A ball screw's two thrust bearings sit in a 28 mm bore, and something must clamp their outer rings against the shoulder behind them. That is this part. The datum is the housing's face, with distances outward toward the motor.

- The outer rings end 1 mm inside the face, give or take their width tolerance.
- The face has four M3 threads on a 24 mm square about the axis.
- Through the middle turns a collar 16.5 mm in diameter. Beyond it, from 5 mm out, turns a locknut 24 mm in diameter.
- The body's floor is 22 mm below the axis, and 25.5 mm in the trough that runs under it, 25 mm wide at the top. The nearest wall is 24 mm from the axis.

The screw pulls toward the motor with 1,000 N at peak, and about 2.1 kN if the slide runs into its end stop. Speed 3,000 rpm, dry and indoors. Quantity: 500 a year.

The clamp force has to reach the bearings and not the housing. A spigot 1.5 mm long enters the bore by 1 mm, so the flange stays 0.5 mm off the face. The screws then always pull on the outer rings, whatever their exact width.

It is turned from C45 bar, with spigot, flange and bore in one chucking so that the spigot's end is square. The spigot is 27.95 mm across. The 24 mm bore clears the turning collar by 3.75 mm all round.

The flange is 41 mm, enough to carry the M3 heads, and stays 5 mm above the trough's bottom. At 4 mm thick it ends 4.5 mm from the face, short of the locknut.

In a crash each screw takes 2.1 / 4 = 0.53 kN. Tightening loads it more: at 1.2 N m an M3 screw pulls with about 1.2 / (0.2 × 0.003) = 2,000 N, and with the flange off the face all of that bends it. Nothing holds its inner edge, so it dishes as a ring and the stress peaks at the bore. Over about 4 mm, with the crash on top: 3 × (4 × 2,000 + 2,100) × 4 / (π × 4² × 12 × ln(41 / 24)) = 375 MPa, past the yield of about 300 MPa for this steel. So the screws get only 0.6 N m, with a medium threadlocker. They then pull with 1,000 N each, 4,000 N in all against the crash's 2,100 N, and the same sum gives 227 MPa.

The model, in build123d:

```python
"""Retainer. z = 0 is the flange's motor side and z points into the bore; the housing's face is at z = 4.5."""

from build123d import *

LEAD_IN = 0.5
CLEAR = {3: 3.4, 4: 4.5, 5: 5.5}
B7001 = (12, 28, 8)
SHOULDER_BORE = 24
RETAINER_D, RETAINER_T, RETAINER_SPIGOT, RETAINER_PLAY, RETAINER_PITCH = 41, 4, 1.5, 0.05, 24
COLLAR_CHAMFER = 0.3
UP = (Align.CENTER, Align.CENTER, Align.MIN)

with BuildPart() as retainer:
    Cylinder(RETAINER_D / 2, RETAINER_T, align=UP)
    Cylinder((B7001[1] - RETAINER_PLAY) / 2, RETAINER_T + RETAINER_SPIGOT, align=UP)
    chamfer(retainer.edges().filter_by(GeomType.CIRCLE).group_by(Axis.Z)[-1], COLLAR_CHAMFER)
    chamfer(retainer.edges().filter_by(GeomType.CIRCLE).group_by(Axis.Z)[0], LEAD_IN)
    Hole(SHOULDER_BORE / 2)
    with GridLocations(RETAINER_PITCH, RETAINER_PITCH, 2, 2):
        Hole(CLEAR[3] / 2)

result = retainer.part
```
